- The fixed pivot of a folding armrest on a self-driving wheelchair.
- Datum: outer face of the steel seat side plate; distances run outward along the pivot axis.
- A 6 mm stop plate with a 32.2 mm hole sits from 29 to 35 mm and must be located on the axis.
- From 35.5 mm outward come a friction washer (20.2 × 32 × 2), the armrest's bar (20 thick, 20 mm reamed eye), a 1 mm shim and two disc springs, 1.75 each when pressed to 800 N. A 30 mm end washer with an M10 screw closes the stack.
- Load: 250 N outward on the armrest, 330 mm ahead of the axis.
- The bar turns through 100° by hand, greased.
- Two per chair, 100 a year.

The outward pull puts 250 × 0.33 = 83 N m into the pivot's root. An M10 screw used as the pivot couldn't take that, so the journal is turned in one piece with the boss, from S355 bar. At 19.95 mm diameter its stress is 106 MPa, and the bar still turns freely in its 20 mm eye.

The foot is 40 mm across, for a long weld to the side plate. At 29 mm it steps down to a 32 mm spigot that centres the stop plate. The spigot ends at 35.5 mm, 0.5 mm proud of that plate, so the friction washer bears on the boss alone.

The journal is 26.5 mm long: 2 + 20 + 1 + 2 × 1.75. The end washer stops against it, which sets the spring force however hard the screw is tightened. The M10 thread is 16 mm deep, and its core hole ends 6 mm short of the root, which stays solid.

The model, in CadQuery:

```python
"""Pivot boss."""

import cadquery as cq

PITCH = 1.5
EDGE = 0.5  # lead-in chamfer of turned pieces

JOURNAL = 20
DISC_FITTED = 1.75
FRICTION_WASHER = (20.2, 32, 2)
SPRING_SHIM = (20, 28, 1)
FRICTION_STACK = FRICTION_WASHER[2] + SPRING_SHIM[2] + 2 * DISC_FITTED
SEAT_HALF = 226
SEAT_PLATE_T = 8
SEAT_SHIM = 2.5
SEAT_PLATE_IN = SEAT_HALF + SEAT_SHIM
SEAT_PLATE_OUT = SEAT_PLATE_IN + SEAT_PLATE_T
PIVOT_D, PIVOT_FACE, PIVOT_SPIGOT = 40, 272, 32
PIVOT_L = PIVOT_FACE - SEAT_PLATE_OUT
ARM_BAR_T = 20
CHEEK_T = 6
ARM_JOURNAL_L = ARM_BAR_T + FRICTION_STACK

CHEEK_X = PIVOT_FACE - 0.5 - CHEEK_T
BODY_L = CHEEK_X - SEAT_PLATE_OUT
TAP_D, TAP_DEPTH = 10, 16

boss = (
    cq.Workplane("XY")
    .circle(PIVOT_D / 2)
    .extrude(BODY_L)
    .faces("<Z or >Z")
    .edges()
    .chamfer(EDGE)
    # spigot
    .faces(">Z")
    .workplane()
    .circle(PIVOT_SPIGOT / 2)
    .extrude(PIVOT_L - BODY_L)
    .faces(">Z")
    .edges()
    .chamfer(EDGE)
    # journal
    .faces(">Z")
    .workplane()
    .circle((JOURNAL - 0.05) / 2)
    .extrude(ARM_JOURNAL_L)
    .faces(">Z")
    .edges()
    .chamfer(EDGE)
    # Tapped blind hole: the core hole runs on three pitches past the thread.
    .faces(">Z")
    .workplane()
    .cboreHole(TAP_D - PITCH, TAP_D, TAP_DEPTH, TAP_DEPTH + 3 * PITCH)
)

result = boss
```
